Behind the incubator's rear insulation stands a wall that steadies the chamber and carries the electrics. Datum: centre line at the base's upper face, x to the right seen from the front.

Six M6 studs from the chamber arrive at x ±200, heights 272.5, 472.5 and 672.5. They bridge 61 mm from the chamber's rear wall, which is 1 mm thick, in ceramic spacers 12 mm across. Chamber, shelves, load and water weigh about 55 kg; half hangs here. Also passing through are a 31 mm sensor at (40, 729.5), hexagonal pipes 12 mm across flats at (3, 733.5) and (−220, 581.5), and an 8 mm probe at (0, 607.5). Heater and sensor leads arrive at (292, 293.5) and (−292, 353.5). The door's cables pass at (300, 58.5) and (60, 58.5).

The base has M4 screws from below at x 0 and ±230, 12 mm behind the wall's front face. The wall slides in from behind, over foot studs 16 mm high at x ±296 with nuts 20 mm across. The hood is 678 mm wide inside and leaves 830 mm of height.

Relays, power supply, terminal block, control board, gas filter, gas valve, the sensor and protective earths mount on the rear face. 1,500 a year.

Half of 55 kg is 270 N, or 45 N on each stud. In 1 mm sheet an M6 stud then bears with 45 / (6 × 1) = 7.5 MPa, which is little. Bending decides: over the 61 mm between chamber and wall, each stud puts 45 × 61 / 2 = 1,370 N mm into the sheet at either end. Round a 12 mm spacer that makes 3 × 1,370 / (π × 6 × 1²) = about 220 MPa, so thin steel will do only if its yield point is surely higher. I chose galvanised DX51D, laser-cut and bent. It has no guaranteed yield point, so before the wall is made the steel must change to galvanised S320GD, with at least 320 MPa, in the same 1 mm. It needs no paint, and bare zinc gives the earth terminals good contact.

The wall is 664 × 824 mm, which leaves 7 mm beside it and about 6 mm above for the hood. Flanges 20 mm deep on all four edges stiffen it. The bottom one stands on the base and holds three self-clinching M4 nuts for the screws from below. Its lower corners are cut away, 55 mm wide and 22 mm high, so that the wall slides in over the foot studs and their nuts.

Holes are 7 mm for the studs, 36 mm for the sensor and 16 mm for pipes and probe. Four more of 16 mm take cable grommets. The electrics sit on pressed-in studs and standoffs, so they can be changed from the rear alone.

CAD program (OpenSCAD, mm):

```openscad
// Bulkhead, lying on its front face. The origin is the middle of that face; y runs up the wall, x to the left seen from the front.
// The x, z places below are given as seen from the front, with z from the ground, 26.5 below the base's upper face.

$fn = 96;

FOOT_H = 24;
THIN = 1;  // sheet gauges
THICK = 1.5;
FLOOR = FOOT_H + THIN + THICK;
FLANGE = 20;
CLINCH_4 = 5.4;  // shank of the M4 self-clinching nuts
GAS_X = -270;
ROOM_Z = 499;
SENSOR = [40, 756];  // x, z on the rear wall
NOZZLE = [3, 760];
PROBE = [0, 634];
VENT = [-220, 608];
JACKET_W = 584;
BULKHEAD_W = 664;
BULKHEAD_H = 824;

// x, z and the offset of the two studs, the offset as seen from behind
UNITS = [
    [230, 215, [0, 37]],        // Terminal block
    [45, 290, [49.3, 22.8]],    // Power supply
    [55, 600, [31, 0]],         // Safety relay
    [55, 400, [23.8, 0]],       // Jacket relay
    [55, 500, [23.8, 0]],       // Door relay
    [GAS_X, 230, [0, 32]],      // Gas filter
    [GAS_X, 640, [0, 25]]       // Gas valve
];
BOARD = [-170, 420];
BOARD_HOLES = [for (x = [-49, 49], y = [-59, 0, 59]) [x, y]];

BULKHEAD_SCREWS = [-230, 0, 230];
SENSOR_STUDS = [for (y = [-32, 32]) SENSOR + [0, y]];
UNIT_STUDS = [for (u = UNITS, s = [-1, 1]) [u[0] - s * u[2][0], u[1] + s * u[2][1]]];
REAR_STUDS = [for (x = [-200, 200], z = [-200, 0, 200]) [x, ROOM_Z + z]];
STANDOFFS = [for (p = BOARD_HOLES) BOARD + p];
EARTH_STUDS = [[250, 145], [310, 215], [200, 145], [280, 450], [250, 390]];
GROMMETS = [[300, 85], [60, 85], [JACKET_W / 2, 320], [-JACKET_W / 2, 380]];

// Holes through the sheet at these x, z places; x changes sign, as the sheet is drawn seen from behind
module pierce(places, d, reach = 5) {
    for (p = places)
        translate([-p[0], p[1] - FLOOR - BULKHEAD_H / 2, -reach])
            cylinder(d = d, h = 2 * reach);
}

// Section with a flat floor and rounded lower corners
module trough(w, h, r) {
    hull() {
        for (s = [-1, 1])
            translate([s * (w / 2 - r), r]) circle(r);
        translate([-w / 2, h - 1]) square([w, 1]);
    }
}

// Sheet with a flange at both ends, with an inside radius of one thickness
module folded(span, height, t, width) {
    rotate([90, 0, 0])
        linear_extrude(height = width, center = true)
            difference() {
                trough(span, height, 2 * t);
                translate([0, t]) trough(span - 2 * t, height, t);
            }
}

// A sheet on z = 0 with flanges at all four edges
module tray(w, h, t, flange) {
    relief = 3 * t;  // corner reliefs
    folded(w, flange, t, h - 2 * relief);
    rotate([0, 0, 90]) folded(h, flange, t, w - 2 * relief);
}

// Holes for the sensor, the pipes and the probe
module rear_passages() {
    pierce([SENSOR], 36);
    pierce([NOZZLE, VENT, PROBE], 16);
}

// Nuts in the lower flange
module nut_seats() {
    for (x = BULKHEAD_SCREWS)
        translate([x, -BULKHEAD_H / 2, 12])
            rotate([90, 0, 0])
                cylinder(d = CLINCH_4, h = 10, center = true);
}

difference() {
    tray(BULKHEAD_W, BULKHEAD_H, THIN, FLANGE);
    for (s = [-1, 1])  // it passes over the rear feet
        translate([s * BULKHEAD_W / 2, -BULKHEAD_H / 2, 0])
            cube([110, 44, 2 * FLANGE + 2], center = true);
    rear_passages();
    pierce(REAR_STUDS, 7);
    nut_seats();
    pierce(STANDOFFS, 4.2);
    pierce(concat(UNIT_STUDS, SENSOR_STUDS, EARTH_STUDS), 4);
    pierce(GROMMETS, 16);
}
```
